- Beam across a mobile platform. Two wheel drives hang under it, and it tilts 1° each way so that both wheels stay on the floor. 40 a year.
- Datum: pivot axis at mid-length, x toward either wheel, y along the pivot.
- Pivot: 10 mm shoulder screw through a fixed post, 20 wide in x. Bushes and shims on the post measure 42 over their faces.
- Drive feet, 64 wide, bolt on from below, 11 under the pivot axis. M5 screws at x = 169, 183, 211 and 236, y = ±25. Bearing feet end at x = 245. The feet on each side must line up.
- Springs, 26 across, press down with 300 N at x = ±190; their lower ends sit 7 below the pivot axis.
- Walls at x = ±247. Cables pass above the ends.
- Worst wheel: 350 N up at x = 294, with 111 N sideways at the ground, 107 below the pivot.

The beam must line up two drives and carry 350 N well outboard. I mill it from 6061 flat bar, 70 × 25 mm and 490 mm long, which leaves 2 mm to each wall.

One seat, 64.2 mm wide and 2 mm deep, runs the full length of the underside. All four feet register against the same side of it, so motor and bearing axes agree without adjustment.

From above, troughs 15 mm deep save weight and bring the springs down to their level, in pockets 4 mm deep. Toward the ends the rims beside the troughs are cut down by 9 mm, under the cables.

The spring pockets are the weakest place: 350 × 104 mm + 111 × 100 mm = 47.5 N m. On about 660 mm³ that gives 72 MPa, a third of yield or less.

The opening for the post is 42.1 mm wide, so the beam floats 0.1 mm along its pivot. The pivot hole is reamed through both cheeks in line.

CAD program (CadQuery, mm):

```python
"""Rocker. Along x, with its underside on z = 0; the drives' seat runs from end to end."""

import cadquery as cq

SEAT_DEPTH = 2
SIDES = (-1, 1)
POCKET_R = 10
LEAD = 0.5  # lead-in chamfers
AXLE_X = 186
SEAT_PLAY = 0.2  # housing and bracket line up against one wall of their seat
HOUSING_X = 202
HOUSING_L = 43
FOOT_W = 64
FOOT_SCREW_Y = 25
HOUSING_SCREWS = [(x, sy * FOOT_SCREW_Y) for x in (9, HOUSING_L - 9) for sy in SIDES]
BRACKET_SCREWS = [(x, sy * FOOT_SCREW_Y) for x in (16, 30) for sy in SIDES]
SLIDER_L = 8
MOTOR_SHAFT_L = 25
MOTOR_X = AXLE_X - SLIDER_L - MOTOR_SHAFT_L
ROCKER_L, ROCKER_W, ROCKER_H = 2 * (HOUSING_X + HOUSING_L), 70, 25  # flat bar
TROUGH_FROM, TROUGH_W, TROUGH_DEPTH, STEP_FROM, STEP_DEPTH = 28, 58, 15, 190, 9  # the ends step down under the cables
PIVOT_D = 10
PIVOT_H = 13
PIVOT_FLATS = 39
BUSH_T = 1
SHIM_T = 0.5
BUSH_FLOAT = 0.1
OPENING_L, OPENING_W, OPENING_R = 30, PIVOT_FLATS + 2 * (BUSH_T + SHIM_T) + BUSH_FLOAT, 5.5  # for the pivot post
SPRING_X = 190
SPRING_D = 26
SPRING_SEAT_D, SPRING_SEAT_DEPTH, SPRING_LEAD = SPRING_D + 1, 4, 1
SEAT_W = FOOT_W + SEAT_PLAY
SEAT_SCREWS = [(sx * (start + x), y) for sx in SIDES for start, spots in ((HOUSING_X, HOUSING_SCREWS), (MOTOR_X, BRACKET_SCREWS)) for x, y in spots]
TROUGHS = [(sx * (TROUGH_FROM + ROCKER_L / 2 + POCKET_R) / 2, 0, ROCKER_L / 2 + POCKET_R - TROUGH_FROM, TROUGH_W) for sx in SIDES]  # they run out at the ends


def rounded_pocket(x, y, w, h, radius, z, depth):
    return (
        cq.Workplane("XY", origin=(x, y, z))
        .rect(w, h)
        .extrude(-depth)
        .edges("|Z")
        .fillet(radius)
    )


def spring_seat():
    r = SPRING_SEAT_D / 2
    return (
        cq.Workplane("XZ")
        .polyline([(0, -SPRING_SEAT_DEPTH), (r, -SPRING_SEAT_DEPTH), (r, -SPRING_LEAD), (r + SPRING_LEAD, 0), (0, 0)])
        .close()
        .revolve(360, (0, 0, 0), (0, 1, 0))
    )


seat = spring_seat()
top = cq.Workplane("XY", origin=(0, 0, ROCKER_H))

rocker = (
    cq.Workplane("XY")
    .box(ROCKER_L, ROCKER_W, ROCKER_H, centered=(True, True, False))
    .cut(cq.Workplane("XY").box(ROCKER_L, SEAT_W, SEAT_DEPTH, centered=(True, True, False)))
)
for x, y, w, h in TROUGHS:
    rocker = rocker.cut(rounded_pocket(x, y, w, h, POCKET_R, ROCKER_H, TROUGH_DEPTH))
steps = (
    top.pushPoints([(s * (STEP_FROM + ROCKER_L / 2) / 2, 0) for s in SIDES])
    .rect(ROCKER_L / 2 - STEP_FROM, ROCKER_W)
    .extrude(-STEP_DEPTH)
)
rocker = rocker.cut(steps)
rocker = rocker.cut(rounded_pocket(0, 0, OPENING_L, OPENING_W, OPENING_R, ROCKER_H, ROCKER_H))
for s in SIDES:
    rocker = rocker.cut(seat.translate((s * SPRING_X, 0, ROCKER_H - TROUGH_DEPTH)))

result = (
    rocker.copyWorkplane(cq.Workplane("XY", origin=(0, 0, ROCKER_H)))
    .pushPoints(SEAT_SCREWS)
    .hole(5)
    .copyWorkplane(cq.Workplane("ZX", origin=(0, ROCKER_W / 2, PIVOT_H)))
    .pushPoints([(0, 0)])
    .cskHole(PIVOT_D, PIVOT_D + 2 * LEAD, 90)
)
```
